- A drone's rotor arm is held at its root in two places. This part is the outer one, and takes the greater force.
- Arm: aluminium tube, 35 mm outside, 1.5 mm wall. It slides in from outside and has to come out again for repair.
- Positions along the arm from the machine's centre: inner support 74 mm, this part 118 mm, rotor 800 mm. The inner support stops the tube's end and sets its roll.
- Above and below: two flat aluminium plates, 2 mm and 3 mm thick. Their inner faces lie 22 mm above and 26 mm below the tube's axis. Both may be drilled.
- A canopy wall stands nearly 8 mm outboard of this part's mid-plane.
- Load: 124 N of lift at the rotor. Vibration.
- 1,200 a year; repairs with hand keys.

Moments about the inner support give the force here: 124 x (800 - 74) / 44 = 2.05 kN upward. The part must pass that to both plates and still let go of the tube.

I make it a 54 x 48 mm block, 10 mm thick, that fills the space between the plates and so also spaces them. The bore is 35.1 mm, right through, with a chamfer on the side where the tube enters. The bearing pressure is 2,050 / (35 x 10) = 6 MPa.

One side is slit by 2.5 mm. There a long M4 screw comes down through the upper plate, passes the upper half freely and threads into the lower half. It closes the bore and holds the plate at once, so a repair means slackening one screw here. The other side stays whole and has a thread at top and bottom for the plates.

The 10 mm thickness keeps it clear of the canopy. It is milled from 6061, which holds threads and a true bore.

The part in OpenSCAD (millimetres):

```openscad
// Root clamp. The origin lies on the tube's axis in the clamp's mid-plane, 118 mm from the machine's centre; x points outboard and z up.

$fn = 96;
eps = 0.01;

TUBE_D = 35;
TUBE_PLAY = 0.1;
SCREW_D = 4;
PITCH = 0.7;
CLEAR = 4.5;
LEAD_IN = 0.5;
CLAMP_T = 10;
CLAMP_W = 54;
CLAMP_DOWN = 26;
CLAMP_UP = 22;
CLAMP_SCREW = 22.5;
CLAMP_SLIT = 2.5;
CLAMP_TAP = 10;
CORNER_R = 1;

CLAMP_BORE = TUBE_D + TUBE_PLAY;

// Length of the point of a 118 degree drill.
function point(d) = d / 2 / tan(59);

// A blind thread, drilled three pitches deeper.
module tapped(d, depth) {
    core = d - PITCH;
    deep = depth + 3 * PITCH;
    rotate_extrude()
        polygon([
            [0, eps], [d / 2, eps], [d / 2, -depth],
            [core / 2, -depth], [core / 2, -deep], [0, -deep - point(core)]
        ]);
}

// What a chamfer takes from the mouth of a bore.
module lead_in(d) {
    translate([0, 0, -2 * LEAD_IN])
        cylinder(r1 = d / 2 - LEAD_IN, r2 = d / 2 + LEAD_IN + eps, h = 2 * LEAD_IN + eps);
}

module outline() {
    difference() {
        translate([0, (CLAMP_UP - CLAMP_DOWN) / 2])
            offset(r = CORNER_R)
                square([CLAMP_W - 2 * CORNER_R, CLAMP_UP + CLAMP_DOWN - 2 * CORNER_R], center = true);
        translate([0, -CLAMP_SLIT / 2])
            square([CLAMP_W, CLAMP_SLIT]);
    }
}

difference() {
    rotate([90, 0, 90])
        linear_extrude(CLAMP_T, center = true)
            outline();

    // tube bore
    rotate([90, 0, 90]) {
        cylinder(d = CLAMP_BORE, h = CLAMP_T + 2 * eps, center = true, $fn = 192);
        translate([0, 0, CLAMP_T / 2])
            lead_in(CLAMP_BORE, $fn = 192);
    }

    // mounting threads, from below and from above
    translate([0, -CLAMP_SCREW, -CLAMP_DOWN])
        rotate([180, 0, 0])
            tapped(SCREW_D, CLAMP_TAP);
    translate([0, -CLAMP_SCREW, CLAMP_UP])
        tapped(SCREW_D, CLAMP_TAP);

    // clamping screw across the slit
    translate([0, CLAMP_SCREW, 0]) {
        cylinder(d = CLEAR, h = CLAMP_UP + eps);
        translate([0, 0, -CLAMP_DOWN - eps])
            cylinder(d = SCREW_D, h = CLAMP_DOWN + 2 * eps);
    }
}
```
